Two hydraulic hoses and a cable leave a log grab's boom through a slot in its top plate. They move a little whenever the machine works, and the slot's cut edge would chafe them.

What the edge protection has to do:
- Surround a slot 148 mm long and 52 mm wide with fully round ends, in an 8 mm steel plate.
- Leave the whole slot open; the wrapped bundle is 46 mm across.
- Give the bundle a smooth, rounded edge to lie on, all the way round.
- Be welded to the plate's upper face and survive hot-dip galvanizing with it.
- Carry no load beyond the hoses' own pull.
- Suit 150 a year without a forming tool of its own.

A rubber edging would not survive the zinc bath, so the protection is steel. Round bar already has the shape that a hose wants: 10 mm bar offers a 5 mm radius and stands 10 mm above the plate's edge.

The bar is bent to an oval whose inside matches the slot, 148 x 52 mm, so nothing narrows the opening. Its centre line has two 31 mm end bends and 96 mm straights. Soft S235 takes these bends easily, and there is no load that asks for more.

The bar guards only the slot's upper edge. The lower edge, 8 mm further down, is in line with the bar's inside, and the 46 mm bundle has just 3 mm of room on each side, so a sharp edge there would still chafe the hoses. The top plate's designer is therefore asked to have that edge ground to a 3 mm radius all round while the plate is loose, because once it is welded on, the edge lies inside the boom. The slot stays 148 x 52 mm, and the bar fits it unchanged.

The bender can't close the ring on itself. A 10 mm gap is left in the middle of one straight, where the ends are easy to line up, and weld fills it. It must be ground smooth, since the hoses touch it there too.

CAD program (FreeCAD, mm):

```python
"""Slot rim."""

import FreeCAD as App
import Part
from FreeCAD import Vector

SLOT_L = 148
SLOT_W = 52
RIM_D = 10
RIM_GAP = 10  # the bender leaves the rim open and the weld closes it
RIM_R, RIM_STRAIGHT = (SLOT_W + RIM_D) / 2, SLOT_L - SLOT_W

start = Vector(RIM_R, RIM_GAP / 2, 0)
top_right = Vector(RIM_R, RIM_STRAIGHT / 2, 0)
top = Vector(0, RIM_STRAIGHT / 2 + RIM_R, 0)
top_left = Vector(-RIM_R, RIM_STRAIGHT / 2, 0)
bottom_left = Vector(-RIM_R, -RIM_STRAIGHT / 2, 0)
bottom = Vector(0, -RIM_STRAIGHT / 2 - RIM_R, 0)
bottom_right = Vector(RIM_R, -RIM_STRAIGHT / 2, 0)
end = Vector(RIM_R, -RIM_GAP / 2, 0)

path = Part.Wire([
    Part.LineSegment(start, top_right).toShape(),
    Part.Arc(top_right, top, top_left).toShape(),
    Part.LineSegment(top_left, bottom_left).toShape(),
    Part.Arc(bottom_left, bottom, bottom_right).toShape(),
    Part.LineSegment(bottom_right, end).toShape(),
])
profile = Part.Wire([Part.Circle(start, Vector(0, 1, 0), RIM_D / 2).toShape()])
rim = path.makePipeShell([profile], True, False)

result = rim
Part.show(result)
```
